This beam carries one rubber track's rollers and joins them to the hull of a 1,000 kg sprayer. Needed: 200 a year.

Datum: the ground, on the track's centreline, at the machine's mid length; y runs rearward.
- Nine roller axles, 132 long, tapped M12 in both ends. Seven are at z 76, y −480, −360, −230, 125, 480, 610 and 730 (rollers 82 across); two are at z 97, y −115 and 365 (124 across).
- The track's inner face is at z 35. On a step it bends up round the end rollers.
- Four hull tubes, 76 long in y, butt on the inboard side 70 from the centreline, z 183 to 208, at y −400, −115, 150 and 690.
- The idler, 232 across, is at y −720 and z 262, and moves 50 rearward. Its fork reaches down to z 196.
- The sprocket, 226 across its teeth, turns at y 845 and z 300, behind the beam's tail.
- A tension plate, 70 × 19, passes up through the beam at y −310 to −291, and takes 14 kN rearward at z 262.
- Worst case: 4.9 kN from the tubes, balanced on the middle roller.
- Mud and stones.

Rollers have to go in from below and be held at both ends, so the beam is an upside-down trough. I laser-cut it from 3.4 mm S235 with all its holes and fold it with four 45-degree bends. It is 140 wide, which leaves 133 between the walls for the 132 mm axles; the M12 bolts draw the walls in.

The top is at z 230 and the lower edges at z 52, 17 mm above the track. Balanced on the middle roller, the front tubes bend it with 1.23 kN × (525 + 240) mm = 0.94 kN m. At the roller's bolt holes its section modulus is about 41 cm³, so that is 23 MPa. The tension plate's 14 kN, 100 mm above the section's centroid, adds bending of 34 MPa at most.

Ahead of y −515 the top is cut down to z 175, which clears the fork by 21 mm. The lower corners start at the end rollers and slope up from there, so that a step doesn't pinch the track against them. A slot in the top lets the tension plate through.

CAD program (FreeCAD, mm):

```python
"""Track beam. An open-bottomed beam over the rollers, stepped down under the idler's fork."""

import math
import FreeCAD as App
import Part
from FreeCAD import Vector

BEAM_T = 3.42
WHEEL_T = 19.05
BEND_R = 4
HALF_L = 990
CARCASS = 16
LUG_H = 19
RUN_Z = CARCASS + LUG_H
ROLLER_R = 41
LARGE_R = 62
ROLLER_MID = 125
ROLLER_Y = [ROLLER_MID + d for d in (-605, -485, -355, 0, 355, 485, 605)]
LARGE_Y = [ROLLER_MID + d for d in (-240, 240)]
BEAM_W, BEAM_TOP, BEAM_LOW, BEAM_BEVEL, STEP_Z, STEP_Y, BEAM_NOSE, BEAM_TAIL = 140, 230, 52, 22, 175, -515, -696, 745
BEAM_FOOT = (ROLLER_Y[0], ROLLER_Y[-1] + 8)  # the lower corners stand back behind the end rollers, clear of the track on a step
RIB_PLAY = 0.2
ANCHOR_Y = -310
ANCHOR_W = 70
CLEARANCE = {3: 3.4, 4: 4.5, 5: 5.5, 6: 6.6, 8: 9, 10: 11, 12: 13, 20: 21}
Z = Vector(0, 0, 1)


def block(x, y, z):
    """A box between the limits x, y and z."""
    return Part.makeBox(x[1] - x[0], y[1] - y[0], z[1] - z[0], Vector(x[0], y[0], z[0]))


def rounded(points, radii):
    """A face with its corners at points, each rounded by its radius; 0 leaves it sharp."""
    corners = []
    for i, (p, r) in enumerate(zip(points, radii)):
        if not r:
            corners.append((p, p, None))
            continue
        a = (points[i - 1] - p).normalize()
        b = (points[(i + 1) % len(points)] - p).normalize()
        angle = a.getAngle(b) / 2
        start, end = p + a * (r / math.tan(angle)), p + b * (r / math.tan(angle))
        middle = p + (a + b).normalize() * (r / math.sin(angle) - r)
        corners.append((start, end, Part.Arc(start, middle, end).toShape()))
    edges = []
    for i, (start, end, arc) in enumerate(corners):
        edges.append(Part.LineSegment(corners[i - 1][1], start).toShape())
        if arc:
            edges.append(arc)
    return Part.Face(Part.Wire(edges))


def bent(points, t, r):
    """The section of a bent sheet: t thick, to the left of the line through points."""
    line = [Vector(x, y, 0) for x, y in points]
    left = [Z.cross(b - a).normalize() for a, b in zip(line, line[1:])]
    back = [p + (m + n) * (t / (1 + m.dot(n))) for p, m, n in zip(line, [left[0]] + left, left + [left[-1]])]
    turns = [m.cross(n).z > 0 for m, n in zip(left, left[1:])]
    line_r = [0] + [r + t if turn else r for turn in turns] + [0]
    back_r = [0] + [r if turn else r + t for turn in turns] + [0]
    return rounded(line + back[::-1], line_r + back_r[::-1])


BOTTOM_ROLLERS = sorted([(y, RUN_Z + ROLLER_R) for y in ROLLER_Y] + [(y, RUN_Z + LARGE_R) for y in LARGE_Y])

half, shoulder = BEAM_W / 2, BEAM_TOP - BEAM_BEVEL
section = [(half, BEAM_LOW), (half, shoulder), (half - BEAM_BEVEL, BEAM_TOP), (BEAM_BEVEL - half, BEAM_TOP), (-half, shoulder), (-half, BEAM_LOW)]
profile = bent(section, BEAM_T, BEND_R)
profile.Placement = App.Placement(Vector(0, HALF_L, 0), App.Rotation(Vector(1, 0, 0), 90))
beam = profile.extrude(Vector(0, -2 * HALF_L, 0))

side = [(BEAM_NOSE, STEP_Z), (BEAM_NOSE, 152), (BEAM_FOOT[0], BEAM_LOW), (BEAM_FOOT[1], BEAM_LOW), (782, 105), (BEAM_TAIL, 195),
        (BEAM_TAIL, BEAM_TOP + 1), (STEP_Y, BEAM_TOP + 1), (STEP_Y, STEP_Z)]
outline = Part.makePolygon([Vector(-BEAM_W, y, z) for y, z in side + side[:1]])
beam = beam.common(Part.Face(outline).extrude(Vector(2 * BEAM_W, 0, 0)))

holes = [Part.makeCylinder(CLEARANCE[12] / 2, 2 * BEAM_W, Vector(-BEAM_W, y, z), Vector(1, 0, 0)) for y, z in BOTTOM_ROLLERS]
beam = beam.cut(holes)
beam = beam.cut(block((-ANCHOR_W / 2 - RIB_PLAY, ANCHOR_W / 2 + RIB_PLAY), (ANCHOR_Y - RIB_PLAY, ANCHOR_Y + WHEEL_T + RIB_PLAY), (BEAM_TOP - BEAM_T, BEAM_TOP)))

result = beam.removeSplitter()
Part.show(result)
```
